- Job: gives a push-along toy robot its grip on smooth floors. The child's push reaches the drive through two of these.
- Sizes along the axle are measured from the toy's centre plane.
- Axle: 17.5 mm above the floor.
- Wheel hub: rim 32 mm across at its outer shoulder (37.6 mm) and 32.2 mm at its inner edge (30.3 mm). Outside the rim a round boss, 26 mm across, stands out to 38.5 mm. Behind the rim the hub is open, apart from a 4 mm core.
- Body: wheel well wall at 26 mm; mudguard 18.8 mm from its own centre, 1.8 mm above the axle, reaching out to 32 mm.
- Load: 2.5 N of traction each; 25 N downward when a child leans on the toy.
- It must stay on when pulled sideways by small hands, and go on without tools or glue.
- 400,000 a year.

The axle height fixes the outside at 35 mm, and I mould it to that. Stretched over the rim it grows to about 35.7 mm, so the axle rides about 0.3 mm high. The mudguard still clears the tread by about 1 mm (18.8 - 17.8), but the axle height is missed. `TYRE_D` must come down to 34.3 mm, so that the tyre measures 35 mm once it is on the rim; the wall under the grooves then drops to about 0.9 mm. What remains is grip and staying on.

I mould it in TPE, which grips and stretches. The bore is 31.3 mm for a 32 mm rim, so it sits about 2 percent stretched. Two lips hold it sideways: a 1.1 mm sidewall outside the rim, closing round the 26 mm boss, and a 1.5 mm wide bead behind the rim with a 28.6 mm bore. The bead covers the rim's whole inner edge, and a chamfer leads it over.

The tread has three rows of 28 blocks, 0.6 mm high, with the middle row staggered by half a pitch. About 1.2 mm of wall stays under the grooves. The outer shoulder is rounded at 2.2 mm.

The blocks need four slides in the mould. Once these are back, the bead stretches by a tenth to come off the core, which TPE allows.

The part in CadQuery (millimetres):

```python
"""Tyre. Z is the distance from the middle of the axle. Three rows of tread blocks, the middle one staggered; sidewall and bead hold the rim between them."""

from math import degrees, radians, tan
import cadquery as cq

DRAFT = 1
RIB_DRAFT = 0.6
LEAD = 0.4  # lead-in chamfer of bores and seats
TYRE_D, TYRE_IN, TYRE_OUT, TYRE_SHOULDER, SIDEWALL = 35, 28.8, 38.7, 2.2, 1.1
TREAD_DEPTH, TREAD_BLOCKS, TREAD_GAP = 0.6, 28, 0.7
TREAD_GROOVES, TREAD_GROOVE_WIDTH = (31.2, 35), 0.5
HUB_FACE_D = 26
TYRE_BORE = 31.3
BEAD_BORE, BEAD_WIDTH = 28.6, 1.5  # the tyre's bead reaches in behind the rim
RIM_IN = TYRE_IN + BEAD_WIDTH


def ring(r0, r1, z0, z1, shoulder=0, angle=360):
    """A ring, or a sector of one, whose upper outer edge may be rounded."""
    outline = cq.Workplane("XZ").moveTo(r0, z0).lineTo(r1, z0).lineTo(r1, z1 - shoulder)
    if shoulder:
        outline = outline.tangentArcPoint((-shoulder, shoulder))
    return outline.lineTo(r0, z1).close().revolve(angle, (0, 0, 0), (0, 1, 0))


outer, face, pitch = TYRE_D / 2, HUB_FACE_D / 2 + 0.05, 360 / TREAD_BLOCKS
block_angle = pitch - degrees(TREAD_GAP / outer)
edges = [TYRE_IN, *(z + side * TREAD_GROOVE_WIDTH / 2 for z in TREAD_GROOVES for side in (-1, 1)), TYRE_OUT - 0.15]

tyre = ring(face, outer - TREAD_DEPTH, TYRE_IN, TYRE_OUT, TYRE_SHOULDER - 0.4)
for row, (start, end) in enumerate(zip(edges[::2], edges[1::2])):
    block = ring(face + 1, outer, start, end, TYRE_SHOULDER if row == 2 else 0, block_angle).val()
    blocks = [
        block.rotate(cq.Vector(0, 0, 0), cq.Vector(0, 0, 1), (k + row % 2 / 2) * pitch - block_angle / 2)
        for k in range(TREAD_BLOCKS)
    ]
    tyre = tyre.union(cq.Workplane("XY").newObject(blocks))

# rim seat and bead bore, both drafted
rim_out = TYRE_OUT - SIDEWALL
bore = (
    cq.Workplane("XZ")
    .polyline([
        (0, TYRE_IN),
        (BEAD_BORE / 2 + BEAD_WIDTH * tan(radians(DRAFT)), TYRE_IN),
        (BEAD_BORE / 2, RIM_IN),
        (TYRE_BORE / 2 + (rim_out - RIM_IN) * tan(radians(RIB_DRAFT)), RIM_IN),
        (TYRE_BORE / 2, rim_out),
        (0, rim_out),
    ])
    .close()
    .revolve(360, (0, 0, 0), (0, 1, 0))
)
mouth = cq.Solid.makeCone(BEAD_BORE / 2 + LEAD, BEAD_BORE / 2 - 0.05, LEAD + 0.05, cq.Vector(0, 0, TYRE_IN))

result = tyre.cut(bore).cut(cq.Workplane(obj=mouth))
```
